Two mobile-network antennas hang under the nose of a delivery drone and need one common mount.

Datum: the belly's flat underside, at the centre of an 18 mm cable port. x runs across, y aft, z up.
- M3 threads are in the belly at x ±20, y 12.
- Each antenna weighs 16 g and is 144 mm long. It has a spigot 8 mm across and 10 mm long, and its shoulder sits at x ±34, z -28. It points outward and 30° down.
- Each has a 1.6 mm lead, which must reach the port under cover.
- Three other cables, up to 3 mm thick, come from the front at z -11 and turn up into the port. Two 1.6 mm leads do the same from behind.

At 80 km/h the air pushes on each antenna with under 1 N. Rain and sun are normal. We build 40 a year.

Load hardly matters here; the angled sockets and crossing cable ways set the shape. Resin printing forms them all in one piece, where milling would need several set-ups. It is painted against the sun.

A 4 mm flange, 52 x 30 mm, reaches the two screws behind the port. Below it a 16 mm thick body spreads to both antennas and ends in faces square to them. Each socket is 8.2 mm across and 10.5 mm deep, so the spigot bonds in and the shoulder seats. A 4 mm bore continues from each socket to the middle for the lead.

There a 14 mm hole rises to the port, and a 13 mm hole crosses it fore and aft at z -11, so the other cables pass through the bracket instead of round it. 6.5 mm of resin remains below the crossing.

The model, in build123d:

```python
"""Stick bracket. Hangs from the hull's floor."""

from math import cos, radians, sin, tan
from build123d import *

FLOOR_Z = 298
STICK_PLUG = (8, 10)
STICK_Y = -236
STICK_ROOT = (34, 270)
STICK_DROOP = 30
STICK_SCREWS = [(sx * 20, STICK_Y + 12) for sx in (-1, 1)]
CLEAR = {2: 2.4, 2.5: 2.9, 3: 3.4, 4: 4.5, 5: 5.5}
LEAD_IN = 0.5
X, Y, Z = Vector(1, 0, 0), Vector(0, 1, 0), Vector(0, 0, 1)
CUT = Mode.SUBTRACT
SIDES = (-1, 1)
FRONT_VIEW = Plane((0, 0, 0), x_dir=X, z_dir=-Y)


def sind(angle):
    return sin(radians(angle))


def cosd(angle):
    return cos(radians(angle))


def tand(angle):
    return tan(radians(angle))


def at(point, way=Z):
    return Plane(origin=point, z_dir=way).location


def rod(point, way, d, length, mode=Mode.ADD):
    with Locations(at(point, way)):
        Cylinder(d / 2, length, align=(Align.CENTER, Align.CENTER, Align.MIN), mode=mode)


def drill(point, way, d, depth):
    rod(point, way, d, depth, CUT)


def countersink(point, way, d, angle=90):
    with Locations(at(point, way)):
        Cone(d / 2, 0, d / 2 / tand(angle / 2), align=(Align.CENTER, Align.CENTER, Align.MIN), mode=CUT)


def lead_in(point, way, d):
    countersink(point, way, d + 2 * LEAD_IN)


def outline(points, plane=Plane.XY):
    """A closed sketch through points; a third number rounds that corner."""
    with BuildSketch(plane) as sketch:
        Polygon(*[p[:2] for p in points], align=None)
        for u, v, r in (p for p in points if len(p) > 2 and p[2]):
            fillet(sketch.vertices().sort_by_distance((u, v, 0))[0], r)
    return sketch.sketch


def rectangle(u0, u1, v0, v1, r=0):
    return [(u0, v0, r), (u1, v0, r), (u1, v1, r), (u0, v1, r)]


def both_ways(half):
    """An outline and its mirror image across the v axis."""
    return [*half, *[(-p[0], *p[1:]) for p in reversed(half)]]


def prism(points, start, end, plane=Plane.XY, mode=Mode.ADD):
    extrude(outline(points, plane.offset(start)), end - start, dir=plane.z_dir, mode=mode)


def along(points, y0, y1, mode=Mode.ADD):
    """An (x, z) outline from y0 to y1."""
    prism(points, -y1, -y0, FRONT_VIEW, mode)


STICK_WAY = Vector(cosd(STICK_DROOP), 0, -sind(STICK_DROOP))

root = Vector(STICK_ROOT[0], 0, STICK_ROOT[1] - FLOOR_Z)
up = Vector(sind(STICK_DROOP), 0, cosd(STICK_DROOP)) * 8
with BuildPart() as part:
    along(both_ways([(26, 0), (26, -12), ((root + up).X, (root + up).Z, 1), ((root - up).X, (root - up).Z, 1), (8, -24, 4)]), -8, 8)
    prism(rectangle(-26, 26, -12, 18, 3), -4, 0)
    drill((0, 0, 0), -Z, 14, 12)
    drill((0, -8, -11), Y, 13, 16)
    for side in SIDES:
        point, way = Vector(side * root.X, 0, root.Z), Vector(-side * STICK_WAY.X, 0, -STICK_WAY.Z)
        drill(point, way, STICK_PLUG[0] + 0.2, STICK_PLUG[1] + 0.5)
        lead_in(point, way, STICK_PLUG[0] + 0.2)
        drill(point, way, 4, 38)
    for x, y in STICK_SCREWS:
        drill((x, y - STICK_Y, 0), -Z, CLEAR[3], 4)

result = part.part
```
